One lower quarter of a drone's engine cowl, on the left as seen from ahead; it joins the lower right quarter on the centre plane. Distances are aft of the propeller flange's face and from the crank's axis. The upper cowl meets it 11 mm below the axis, with an M4 screw from below 88 mm out and 37 mm aft. A block on the firewall takes another M4 from the side, on a face 92 mm out, 227 mm aft and 40 mm below. The 83 mm spinner ends at the flange, which is 44 mm across, and the engine nods up to 3 mm. A plug cap reaches 103 mm out at 81 mm aft, 11 mm below the axis. A hot exhaust pipe and most of the cooling air leave downward from about 140 mm aft. The air enters in front through a D-shaped opening that the upper cowl shares, 41 to 74 mm out and down to 24 mm below the axis. The fuselage behind is 200 mm wide. Expect oil, heat and vibration, and 40 a year.

At 40 a year a double-curved shell with screw seats and ribs isn't worth a mould. Nylon powder printing makes it in one piece with a 1.4 mm wall, and PA12 stands oil and petrol.

The nose ring starts 4 mm behind the flange, so the spinner doesn't rub when the engine nods. Its 60 mm hole clears the crank.

From 133 mm aft, everything lower than 72 mm below the axis is cut away. Air and exhaust pipe leave there without touching nylon. That leaves the cheek with a free lower edge, so a rib 6 mm thick and 130 mm long runs above the opening to the side screw.

Both screw seats are 4 mm thick, as the thin wall would crush under an M4 head. On the centre plane a flange, 6 mm deep from the outer surface, gives the glue some width. The lower half of a small blister stands over the plug cap.

The model, in build123d:

```python
"""Lower left cowl.

x runs to the right as seen from ahead, y aft and z up. The propeller flange's face lies at y = -545, and the crank's axis at x = 0, z = 400.
"""

import math
from bisect import bisect
from functools import cache
from itertools import accumulate, pairwise
from build123d import *

HANDS = (-1, 1)  # left, right
UPPER, LOWER = 1, -1
ON_BASE = (Align.CENTER, Align.CENTER, Align.MIN)
UNDER_BASE = (Align.CENTER, Align.CENTER, Align.MAX)
THROUGH = 600  # reach of a cut that goes right through
SEAM = 0.05
CLEAR = {2.2: 2.5, 2.9: 3.3, 3: 3.4, 4: 4.5, 5: 5.5, 6: 6.6, 8: 9}  # clearance holes
AXIS_Z = 400
PARTING_Z = 430
LEAN = 3
FUSELAGE = tuple((*row, PARTING_Z, up, down, 0) for *row, up, down in (
    (-312, 100, 263, 473, 3.5, 5), (-275, 101, 256, 477, 3.5, 5), (-235, 103, 250, 481, 3.5, 5), (-130, 104, 241, 488, 3.5, 5),
    (-40, 104, 240, 490, 3.5, 5), (120, 104, 240, 498, 3.5, 5), (240, 104, 246, 503, 3.5, 5), (330, 103, 260, 502, 3.4, 4.6),
    (450, 98, 288, 497, 3.2, 4), (680, 74, 338, 487, 2.8, 3), (920, 52, 376, 476, 2.5, 2.5), (1090, 34, 399, 463, 2.3, 2.3),
    (1140, 27, 406, 457, 2.2, 2.2)))
FIREWALL_Y = FUSELAGE[0][0]
CLEAT = 12
FLANGE_Y = -545
COWL = ((-528, 88, 366, 461, 405, 3.2, 3, 0), (-524, 96, 357, 467, 405, 3.2, 3, 0), (-512, 104, 346, 473, 405, 3.2, 3, 0),
        (-490, 109, 335, 477, 405, 3.2, 3.2, 2), (-455, 112, 316, 480, 405, 3.2, 3.7, 6), (-400, 110, 289, 480, 412, 3.3, 4.3, 12),
        (-350, 107, 269, 478, 424, 3.5, 5, 18), (-312, 105, 259, 477, PARTING_Z, 3.5, 5, 21), (-275, 106, 252, 480, PARTING_Z, 3.5, 5, 21),
        (-232, 108, 246, 484, PARTING_Z, 3.5, 5, 21))
COWL_WALL, COWL_FLANGE, COWL_SPLIT, HUMP_TOP, HUMP_FOOT = 1.4, 6, 389, 30, 92
COWL_REAR = -274
COWL_CHIN = (-307, 305)
INLET_X, INLET_Z, NOSE_RING_D, CRANK_HOLE_D = (41, 74), (376, 458), 78, 60
SPINNER_GAP = 4  # room for the engine to nod on its isolators
OUTLET = (-412, 328, 15)  # cooling air and the tailpipes leave under the cowl: front edge, upper edge and corner
COWL_CLEAT_X, COWL_SCREW_Z, COWL_PAD, COWL_LUG, COWL_RIB = 92, (443, 360), 4, (88, -508), (130, 6)
BLISTER_X, BLISTER_R = 113, 8
CYLINDER_Z = {-1: -81, 1: -99}


def facing(origin, direction):
    """A place whose z points along direction."""
    return Plane(origin=origin, z_dir=direction).location


def row_at(rows, y):
    """The row at y, on curves that pass through the given rows and never overshoot them."""
    rates = [[(v - u) / (b[0] - a[0]) for u, v in zip(a, b)] for a, b in pairwise(rows)]
    slopes = [rates[0], *([2 * p * q / (p + q) if p * q > 0 else 0 for p, q in zip(a, b)] for a, b in pairwise(rates)), rates[-1]]
    k = min(max(bisect([row[0] for row in rows], y), 1), len(rows) - 1) - 1
    h = rows[k + 1][0] - rows[k][0]
    t = (y - rows[k][0]) / h
    return [(1 + 2 * t) * (1 - t) ** 2 * a + t * (1 - t) ** 2 * h * p + t * t * (3 - 2 * t) * b + t * t * (t - 1) * h * q
            for a, b, p, q in zip(rows[k], rows[k + 1], slopes[k], slopes[k + 1])]


def arch_point(row, side, inset, turn):
    """x and z on one half of a hull section; turn runs from 0 on the right to pi on the left. The sides lean in, as the fuselage's do."""
    _, half, bottom, top, mid, full_above, full_below, hump = row
    high, power = (top - mid - inset, 2 / full_above) if side > 0 else (mid - bottom - inset, 2 / full_below)
    rise = round(math.sin(turn), 12) ** power
    x = (half - inset - math.tan(math.radians(LEAN)) * high * rise) * math.copysign(abs(math.cos(turn)) ** power, math.cos(turn))
    ramp = min(max((HUMP_FOOT - abs(x)) / (HUMP_FOOT - HUMP_TOP), 0), 1)
    return x, mid + side * high * rise + (side > 0) * hump * ramp * ramp * (3 - 2 * ramp)


def arch(row, side, inset, steps=20):
    fine = [Vector(arch_point(row, side, inset, math.pi * (1 - math.cos(math.pi * k / 400)) / 2)) for k in range(401)]
    run = [0, *accumulate((b - a).length for a, b in pairwise(fine))]
    spots = [(bisect(run, s := run[-1] * k / steps) - 1, s) for k in range(1, steps)]
    points = [fine[0], *(fine[i] + (fine[i + 1] - fine[i]) * ((s - run[i]) / (run[i + 1] - run[i])) for i, s in spots), fine[-1]]
    ways = [Vector(-math.tan(math.radians(LEAN)), way * side).normalized() * (run[-1] / steps) for way in (1, -1)]
    return Edge.make_spline(points, ways, parameters=list(range(steps + 1)), scale=False)


def hoop(row, inset=0):
    """A whole hull section, drawn flat."""
    return Face(Wire([arch(row, UPPER, inset), arch(row, LOWER, inset)]))


def across(y):
    """The plane across the fuselage at y: x right, y up, z forward."""
    return Plane.XZ.offset(-y)


def cowl_sections(inset=0, count=16):
    start, stop = COWL[0][0], COWL[-1][0]
    stations = [start + (stop - start) * (k / count) ** 1.8 for k in range(count + 1)]
    return [across(y + inset) * hoop(row_at(COWL, y), inset) for y in stations]


def inlet_outline():
    """Two D-shaped inlets, straight toward the spinner."""
    (inner, outer), (low, high) = INLET_X, INLET_Z
    with BuildSketch() as inlets:
        with BuildLine():
            Polyline((inner + 14, low), (inner, low), (inner, high), (inner + 14, high))
            ThreePointArc((inner + 14, high), (outer, (low + high) / 2), (inner + 14, low))
        make_face()
        fillet(inlets.vertices(), 5)
        mirror(about=Plane.YZ)
    return inlets.sketch


def blister(hand):
    """The place of a plug cap's blister, with z pointing outboard."""
    return facing((hand * BLISTER_X, FLANGE_Y - CYLINDER_Z[hand], COWL_SPLIT), (hand, 0, 0))


COWL_SCREW_Y = FIREWALL_Y - CLEAT / 2
LUG_H = 10


@cache
def whole_cowl():
    face, ring_y = COWL[0][0], FLANGE_Y + SPINNER_GAP
    with BuildPart() as lugs:  # and the bonding flange on the centre line
        with Locations((0, FIREWALL_Y, AXIS_Z)):
            Box(2 * COWL_WALL, THROUGH, THROUGH)
        with Locations((0, COWL_SCREW_Y, COWL_SCREW_Z[1])):  # a rib in each cheek, over the outlet
            Box(THROUGH, *COWL_RIB, align=(Align.CENTER, Align.MAX, Align.CENTER))
        loft(cowl_sections(COWL_FLANGE), mode=Mode.SUBTRACT)
        for hand in HANDS:
            with Locations((hand * COWL_LUG[0], COWL_LUG[1], COWL_SPLIT + LUG_H)):
                Cylinder(6, 6 * LUG_H, align=UNDER_BASE)
                with Locations((hand * 15, 0, 0)):
                    Box(30, 6, 2 * LUG_H, align=UNDER_BASE)
            with Locations(*[facing((hand * COWL_CLEAT_X, COWL_SCREW_Y, z), (hand, 0, 0)) for z in COWL_SCREW_Z]):
                Cylinder(CLEAT / 2 - 0.5, 20, align=ON_BASE)
        loft(cowl_sections(COWL_WALL / 2), mode=Mode.INTERSECT)
    with BuildPart() as cowl:
        loft(cowl_sections())
        with Locations(*map(blister, HANDS)):
            Sphere(BLISTER_R, rotation=(0, 0, 45))
            with Locations((0, 0, 3)):
                Cone(3 * BLISTER_R, BLISTER_R - 2, 10, align=UNDER_BASE)
        with Locations(across(face).location * Pos(0, AXIS_Z)):
            Cone(NOSE_RING_D / 2, NOSE_RING_D / 2 - 1, face - ring_y, align=ON_BASE)
        loft(cowl_sections(COWL_WALL), mode=Mode.SUBTRACT)
        add(lugs.part)
        with Locations(*map(blister, HANDS)):
            Cylinder(BLISTER_R - COWL_WALL, 12, align=UNDER_BASE, mode=Mode.SUBTRACT)
            Cone(BLISTER_R - COWL_WALL, 3, 5.5, align=ON_BASE, mode=Mode.SUBTRACT)
        with Locations(across(ring_y + COWL_WALL).location * Pos(0, AXIS_Z)):
            Cylinder(NOSE_RING_D / 2 - 2 * COWL_WALL, 20, align=UNDER_BASE, mode=Mode.SUBTRACT)
            Cylinder(CRANK_HOLE_D / 2, 20, mode=Mode.SUBTRACT)
        extrude(across(face) * inlet_outline(), 12, both=True, mode=Mode.SUBTRACT)
        with Locations(*[facing((hand * (COWL_CLEAT_X + COWL_PAD), COWL_SCREW_Y, z), (hand, 0, 0)) for hand in HANDS for z in COWL_SCREW_Z]):
            Cylinder(4.1, 20, align=ON_BASE, mode=Mode.SUBTRACT)
            Cylinder(CLEAR[4] / 2, 20, mode=Mode.SUBTRACT)
    return cowl.part


def centre_seam(hand):
    """Upper and lower cowl are each bonded from a left and a right half"""
    return Plane((hand * SEAM, 0, 0), z_dir=(hand, 0, 0))


hand = -1

with BuildPart() as cowl:
    add(whole_cowl())
    split(bisect_by=Plane.XY.offset(COWL_SPLIT), keep=Keep.BOTTOM)
    with BuildSketch(Plane.YZ):
        Polygon((COWL_CHIN[0], 0), (0, 0), (0, COWL_SPLIT + 1), (COWL_REAR, COWL_SPLIT + 1), COWL_CHIN, align=None)
    extrude(amount=THROUGH, both=True, mode=Mode.SUBTRACT)
    with BuildSketch(Plane.YZ), Locations(OUTLET[:2]):
        RectangleRounded(THROUGH, THROUGH, OUTLET[2], align=(Align.MIN, Align.MAX))
    extrude(amount=THROUGH, both=True, mode=Mode.SUBTRACT)
    split(bisect_by=centre_seam(hand))
    with Locations((hand * COWL_LUG[0], COWL_LUG[1], COWL_SPLIT - COWL_PAD)):
        Cylinder(4, 60, align=UNDER_BASE, mode=Mode.SUBTRACT)
        Cylinder(CLEAR[4] / 2, 2 * COWL_PAD, mode=Mode.SUBTRACT)

result = cowl.part
```
